In our pneumatic bench press, an air piston drives the plunger that builds up the oil pressure. Design the barrel that this piston runs in.

It stands between an aluminium block and a cap. Each has a spigot 79.96 mm across and 10 long, with an O-ring that measures 81 outside before fitting. Buffers 24 high lie on the lower spigot. The piston is 34 high and travels 225; a bumper stands 3 out of its top and stops on the upper spigot. Its rubber cups and wear band are made for an 80 bore.

The air is wet, carries oil mist and reaches 7 bar, at ten cycles a minute all day. Tie rods press block and cap together: allow 75 kN end to end through the barrel. Rods and reservoir leave a circle of 94 mm free round the axis. We need 300 a year.

The barrel has to guide an 80 mm piston at 7 bar and carry 75 kN of clamp. I turn it from drawn 6063-T6 tube, hone the bore for the cups, and anodise it against wet air and wear.

Its length is the stack inside: 10 + 24 + 225 + 34 + 3 + 10 = 306 mm.

The outside is 86, so the wall is 3 and 4 mm stay free inside the 94 circle. Air alone asks little: 0.7 x 80 / (2 x 3) = 9 N/mm2. The clamp decides, and it does so at the ends, where the lead-ins thin the wall: 75,000 / 598 = 125 N/mm2, against a yield of about 170. With a wall of 2 the ends would keep 331 mm2 and see 227 N/mm2, so they would crush.

Each end opens at 20 degrees a side over 2 mm, to 81.5. That is wider than the free O-ring, so the edge can't cut it.

CAD program (build123d, mm):

```python
"""Booster barrel."""

import math
from build123d import *

TOP_BARREL_L = 306
BOOST_BORE, BOOST_BARREL_D = 80, 86
BARREL_LEAD = 2
LEAD_ANGLE = 20


def profile(*points):
    """A half section in (radius, z), to be revolved about Z."""
    with BuildSketch(Plane.XZ) as section:
        Polygon(*points, align=None)
    return section.sketch


def lead_width(length):
    """How much a seal's lead-in of this length opens, a side."""
    return length * math.tan(math.radians(LEAD_ANGLE))


def barrel_inside(inner, length):
    """A barrel's bore in (radius, z), with a lead-in for the seals at each end."""
    r = inner / 2
    mouth = r + lead_width(BARREL_LEAD)
    return [(mouth, 0), (r, BARREL_LEAD), (r, length - BARREL_LEAD), (mouth, length)]


inner = BOOST_BORE
outer = BOOST_BARREL_D
length = TOP_BARREL_L

with BuildPart() as tube:
    revolve(profile((outer / 2, 0), (outer / 2, length), *reversed(barrel_inside(inner, length))), Axis.Z)

result = tube.part
```
